The dial of our flowmeter needs its needle. It is driven by a weak magnetic coupling, so it must be light. Radii are from the pivot axis, and heights from the hub's shoulder.

- Hub: a 7.9 mm shoulder, 6 mm across its two flats, with a 5 mm pin standing on it.
- A spring washer, 7.8 mm outside and 5.2 mm inside, presses the needle on the shoulder with 15 N. For zeroing, the needle is twisted by hand and slips at about 25 N mm. It mustn't bend.
- Scale marks: from 66 to 72 mm radius, the long ones to 76. The dial's face is 1.7 mm below the shoulder.
- A counterweight on the hub balances about 5 g mm.

It must stand out against a pale dial, behind glass, at up to 80 °C. We make 2,000 a year.

Low weight and flatness suggest thin aluminium sheet: 5052-H32, 0.46 mm, cut by laser and painted red.

The needle reaches 72 mm, to the end of the short marks. It narrows from 2.6 mm at 9 mm radius to 1.2 mm at the tip, which keeps the outer end light and the reading sharp. Its moment about the pivot is roughly 5.6 g mm, close to what the counterweight balances.

The taper also suits the load. When the tip is pushed until the hub slips, the moment at the neck is 25 × 63 / 72 = 22 N mm. On a section of 2.6 x 0.46 mm that gives about 42 MPa, and the stress stays near that value for much of the length. The sheet yields at several times as much, so the joint slips first.

The eye is 9 mm across, wider than the washer, with a 5.2 mm hole that turns freely on the pin.

CAD program (CadQuery, mm):

```python
"""Pointer."""

import math

import cadquery as cq

POINTER_HOLE = 5.2
POINTER_L, POINTER_EYE, POINTER_NECK, POINTER_W, POINTER_TIP, POINTER_T = 72, 9, 9, 2.6, 1.2, 0.46

root_x = -POINTER_EYE / 2 * math.cos(math.radians(60))
root_y = POINTER_EYE / 2 * math.sin(math.radians(60))

pointer = (
    cq.Workplane("XY")
    .moveTo(root_x, root_y)
    .lineTo(-POINTER_NECK, POINTER_W / 2)
    .lineTo(-POINTER_L, POINTER_TIP / 2)
    .lineTo(-POINTER_L, -POINTER_TIP / 2)
    .lineTo(-POINTER_NECK, -POINTER_W / 2)
    .lineTo(root_x, -root_y)
    .threePointArc((POINTER_EYE / 2, 0), (root_x, root_y))
    .close()
    .moveTo(0, 0)
    .circle(POINTER_HOLE / 2)
    .extrude(POINTER_T)
)

result = pointer
```
